- Corner post of a machine guard. Four per machine, 120 a year, all four to be the same piece.
- Datum: the post's foot, on a flat steel bed.
- The guard's top is 1,270 above the foot. A 5 mm clear roof lies there, held by an M8 × 20 screw with a 2 mm washer into each post.
- Rails of 50 × 50 slotted profile (slot 10) meet two adjacent faces, centred 25, 895 and 1,245 above the foot. Each has an M8 button-head screw in its end, which is turned with a 5 mm key and must hold the rail to the post. The lowest rails are bolted to the bed.
- A door of about 6 kg, 496 wide, hangs on one outer face by hinges at 175, 460 and 745, with M5 screws.

Slotted 50 × 50 profile suits this post, because rails, hinges and covers all fasten in its slots. It is sawn to 1,270, then drilled and tapped in a jig.

The rails' screw heads are shut inside the slots, so a key must reach them from the far side. At each of the three levels, 6.6 mm holes run through the core in both directions. With holes both ways, one post fits every corner.

Only the top end is tapped, M8 and 22 deep. The roof screw uses 20 - 7 = 13 mm of it. The foot needs no thread, since the bolted rails hold the post down.

The door is a light load: 60 N at 250 mm, shared over hinges 570 apart, pulls with 26 N.

The part in CadQuery (millimetres):

```python
"""Post. It lies along z with the origin at mid-length: the foot is at z = -635, the tapped top at z = 635."""

import cadquery as cq

SIDES = (-1, 1)
CORE = {3: 2.5, 4: 3.3, 5: 4.2, 6: 5, 8: 6.8, 10: 8.5, 12: 10.2, 9.73: 8.8}
CLEAR = {3: 3.4, 4: 4.5, 5: 5.5, 6: 6.6, 8: 9, 10: 11, 12: 13.5}
BED_TOP = 625
PROFILE, GUARD_H, HEADER_H = 50, 1270, 300
SLOT, LIP, SLOT_INSIDE, SLOT_SHOULDER, SLOT_DEPTH, SLOT_FLOOR = 10.4, 4, 20, 11, 16, 12
PROFILE_R, PROFILE_VOID, PROFILE_WALL, CORE_TAP = 2, 11, 2, 22
GUARD_TOP = BED_TOP + GUARD_H
SILL_Z, TOP_Z = BED_TOP + PROFILE / 2, GUARD_TOP - PROFILE / 2
LINTEL_Z = TOP_Z - PROFILE - HEADER_H


def mirrored(half):
    return [*half, *[(-x, y) for x, y in reversed(half)]]


def bar(length, core):
    """A length of one section, along z about the origin."""
    half = PROFILE / 2
    void_pitch = PROFILE - 2 * PROFILE_WALL - PROFILE_VOID
    body = (
        cq.Workplane("XY")
        .box(PROFILE, PROFILE, length)
        .edges("|Z")
        .fillet(PROFILE_R)
        .faces(">Z")
        .workplane(origin=(0, 0, 0))
        .rarray(void_pitch, void_pitch, 2, 2)
        .rect(PROFILE_VOID, PROFILE_VOID)
        .cutBlind(-length)
        .faces(">Z")
        .workplane(origin=(0, 0, 0))
        .hole(core)
    )
    slot = [
        (SLOT / 2, half),
        (SLOT / 2, half - LIP),
        (SLOT_INSIDE / 2, half - LIP),
        (SLOT_INSIDE / 2, half - SLOT_SHOULDER),
        (SLOT_FLOOR / 2, half - SLOT_DEPTH),
    ]
    groove = cq.Workplane("XY").polyline(mirrored(slot)).close().extrude(length / 2, both=True)
    for angle in (0, 90, 180, 270):
        body = body.cut(groove.rotate((0, 0, 0), (0, 0, 1), angle))
    return body


def guard_member(length, tapped=SIDES, key_holes=(), cross_key_holes=()):
    """Each end named in tapped has a thread in its core; the post's top takes the roof screw. The heads of the rails' screws lie in the post's slots, and a key reaches them through the key holes."""
    floor = PROFILE / 2 - SLOT_DEPTH
    part = bar(length, CORE[8])
    for end in tapped:
        part = part.cut(
            cq.Workplane("XY", origin=(0, 0, end * length / 2)).circle(8 / 2).extrude(-end * CORE_TAP)
        )
    for plane, heights in (("XZ", key_holes), ("YZ", cross_key_holes)):
        for z in heights:
            part = part.cut(
                cq.Workplane(plane, origin=(0, 0, z)).circle(CLEAR[6] / 2).extrude(floor, both=True)
            )
    return part


levels = [z - BED_TOP - GUARD_H / 2 for z in (SILL_Z, LINTEL_Z, TOP_Z)]

result = guard_member(GUARD_H, (1,), levels, levels)
```
